The bottom panel of a small underwater robot is open at the rear, so that a battery can slide out aft. This part joins the panel's two legs again behind and below that opening. 40 a year.

Datum: centre line, panel underside z 0, y measured aft.
- The legs lie outside x ±49 and end at y 160. Each has two M5 threads, at x ±66, y 119 and 149.
- Four spacers, 15 across and 15 long, stand between the legs and this part.
- The battery housing's end, 89 across on an axis at z +33, must slide aft above it.
- The floor is at z −38, and the robot's sides, rounded below, reach about y 210.
- A steel trim weight, 60 × 30 × 15, hangs by an M5 screw from a slot across the robot's front end. A like slot here lets trim be added aft.
- It should keep the legs from spreading under 160 N, which is more than the robot's weight of 136 N.
- Fresh and salt water, knocks on deck.

The housing's end reaches down to z −11.5. The spacers put this plate's top at −15, so the housing passes with 3.5 mm to spare. I rout it from 12 mm HDPE, which doesn't corrode and adds no weight in water. Its underside is then at −27, 11 above the floor, which leaves room for button heads.

The plate is 164 wide at the screws and tapers to 128 at y 198, with all corners rounded to R14. It starts at y 108, so each 15 mm spacer stands wholly on it, the front two 3.5 from its edge. The four holes are 5.5 for M5.

If the legs pull apart with 160 N, two screws on each side take 80 N each: 80 / (5 × 12) = 1.3 MPa on the plastic, if it bears evenly. But the screws bridge the 15 mm spacers, and a loose one leans on its thread in the leg, which is 12 thick too. About the middle of that thread the pull has a lever of 15 + 6 = 21 mm, which adds 6 × 80 × 21 / (5 × 12²) = 14 MPa. The 15 MPa in all is below HDPE's yield of about 25, but it isn't little, so the screws must be kept tight; the spacers then share the bending. The stainless screw, with a core of about 4 mm, sees 80 × 15 / 6.3 = 190 MPa, which it bears. A slot of 82 by 7 runs across at y 180, for a trim weight's screw. The front end's weight is 15 thick and won't do here: under this plate it would reach 4 below the floor, and on top it would stand in the housing's way. So I ask the ballast's designer for a flat one of the same mass, 85 × 40 × 8 in steel, with an M5 thread through its middle. It hangs under the plate with its long side across, 3 above the floor and 6 behind the spacers' screw heads. Its screw, a button head M5 × 16 with a nylon patch, goes in from above through a washer 15 across and 2 thick, and has 7 mm of thread in the weight. Head and washer are 4.75 high, more than the 3.5 that the housing leaves, so a recess of 91 by 16, 5 deep, runs along the slot and sinks them just below the top. Everything is cut from the top face, in one setting.

The model, in CadQuery:

```python
"""Tail plate. The slotted rear tongue. It ties the bottom panel's two legs together, below the pack's way out.

Its underside is z = 0 here, which is z -27 from the brief's datum; x and y are the brief's.
"""

import cadquery as cq

SIDES = (-1, 1)
CLEAR = {2: 2.4, 3: 3.4, 4: 4.5, 5: 5.5, 10: 10.2, 14: 14.2, 24: 24.2}
PLATE_T = 12
BOTTOM_Y = 160
TONGUE_Y, TONGUE_ROOT, TONGUE_TIP, TONGUE_R = 198, 82, 64, 14
TONGUE_SLOT, TONGUE_SLOT_Y = (82, 7), 180
TRIM_RECESS, TRIM_RECESS_H = (91, 16), 5  # sinks the trim screw's head and washer, out of the housing's way
TAIL_FRONT = 108
TAIL_SCREWS = [(s * 66, y) for s in SIDES for y in (119, 149)]


def tongue(end):
    """The corners of the tongue at one end, anticlockwise."""
    return [(end * x, end * y) for x, y in ((TONGUE_ROOT, BOTTOM_Y), (TONGUE_TIP, TONGUE_Y), (-TONGUE_TIP, TONGUE_Y), (-TONGUE_ROOT, BOTTOM_Y))]


plate = (
    cq.Workplane("XY")
    .polyline([*tongue(1), (-TONGUE_ROOT, TAIL_FRONT), (TONGUE_ROOT, TAIL_FRONT)])
    .close()
    .extrude(PLATE_T)
    .edges("|Z")
    .fillet(TONGUE_R)
    .faces(">Z")
    .workplane(origin=(0, 0, PLATE_T))
    .pushPoints(TAIL_SCREWS)
    .hole(CLEAR[5])
    .pushPoints([(0, TONGUE_SLOT_Y)])
    .slot2D(*TONGUE_SLOT)
    .cutThruAll()
    .pushPoints([(0, TONGUE_SLOT_Y)])
    .slot2D(*TRIM_RECESS)
    .cutBlind(-TRIM_RECESS_H)
)

result = plate
```
